- **Job:** the last gear in a small planting rotor. It turns the shaft that holds a planting claw.
- **Datum:** the shaft's axis and the gear train's middle plane, z = 0.
- **Mate:** a spur gear of module 2.5, 20 teeth, 20° pressure angle, 10 mm face, on a parallel axis 50 mm away. Both turn at the same speed, with 0.14 mm of backlash in the mesh.
- **Shaft:** 12 mm, with a flat 1 mm deep that runs from the shaft's end at z = −13 to a step at z = 5. The seat is knurled over 10 mm, to about 12.25 mm over its crests. For timing, a tooth must stand over the flat's middle.
- **Bearings:** inner rings 12 to 15.8 mm in diameter begin at z = −7 and z = 7.
- **Room:** radius 29.5 mm, between z = ±7.
- **Load:** up to 66 N·m when a claw strikes a stone; far less in mud. Up to 360 rpm, in grease.
- **Number:** 4,800 a year.

Equal speed over 50 mm fixes 20 teeth of module 2.5. What remains is to make 4,800 of them with a flat in the bore, in time with a tooth. Pressing and sintering forms teeth, bore and flat in one stroke, so every gear has the same timing and needs no broaching.

The face is 10 mm wide, like the mate's. A stone puts 66 / 0.025 = 2.6 kN on a tooth, about 330 MPa at its root with a form factor of 0.32. That suits hardened sintered steel as a rare load. Each tooth is thinned by 0.07 mm, half of the backlash asked for.

The bore is 12.1 mm, so the knurl's crests are squeezed in it and take up the play. The flat sets the angle but is too shallow to hold the full jam torque alone. The knurl must share it, and that grip is to be tested.

A 16 mm collar on one side reaches to 0.2 mm from the bearing's inner ring. It stops the gear from creeping that way. The step at the flat's end stops it the other way.

The model, in CadQuery:

```python
"""Planet gear."""

import math
import cadquery as cq

ROTOR_MODULE = 2.5
ROTOR_TEETH = 20
ROTOR_GEAR = 10
ROTOR_DEEP = 7
ROTOR_BACKLASH = 0.07
PLANET_BORE = 12


def polar(r, angle):
    return (r * math.cos(math.radians(angle)), r * math.sin(math.radians(angle)))


def half_tooth(module, teeth, r, backlash):
    """Half the angle of a 20 degree involute tooth at radius r."""
    pressure = math.radians(20)
    there = math.acos(min(1, module * teeth / 2 * math.cos(pressure) / r))
    return math.degrees((math.pi / 2 - backlash / module) / teeth + math.tan(pressure) - pressure - math.tan(there) + there)


def toothed(module, teeth, backlash=0.2):
    """Outline of a spur gear with a tooth on +x."""
    root, tip = module * (teeth / 2 - 1.25), module * (teeth / 2 + 1)
    foot = max(root, module * teeth / 2 * math.cos(math.radians(20)))
    middle = 0.6 * foot + 0.4 * tip
    at_foot, at_middle, at_tip = [half_tooth(module, teeth, r, backlash) for r in (foot, middle, tip)]
    step = 360 / teeth
    wire = cq.Workplane("XY").moveTo(*polar(root, -at_foot))
    for k in range(teeth):
        a = k * step
        wire = (
            wire.lineTo(*polar(foot, a - at_foot))
            .threePointArc(polar(middle, a - at_middle), polar(tip, a - at_tip))
            .threePointArc(polar(tip, a), polar(tip, a + at_tip))
            .threePointArc(polar(middle, a + at_middle), polar(foot, a + at_foot))
            .lineTo(*polar(root, a + at_foot))
            .threePointArc(polar(root, a + step / 2), polar(root, a + step - at_foot))
        )
    return wire.close()


def flatted(d):
    """A round with a flat on +x."""
    flat = d / 2 - 1
    half = math.sqrt((d / 2) ** 2 - flat**2)
    return cq.Workplane("XY").moveTo(flat, half).threePointArc((-d / 2, 0), (flat, -half)).close()


bore = flatted(PLANET_BORE + 0.1).extrude(ROTOR_GEAR, both=True)
hub = PLANET_BORE + 4

gear = (
    toothed(ROTOR_MODULE, ROTOR_TEETH, backlash=ROTOR_BACKLASH)
    .extrude(ROTOR_GEAR)
    .translate((0, 0, -ROTOR_GEAR / 2))
)
boss = (
    cq.Workplane("XY", origin=(0, 0, 0.2 - ROTOR_DEEP))
    .circle(hub / 2)
    .extrude(ROTOR_DEEP - 0.2 - ROTOR_GEAR / 2)
)

result = gear.union(boss).cut(bore)
```
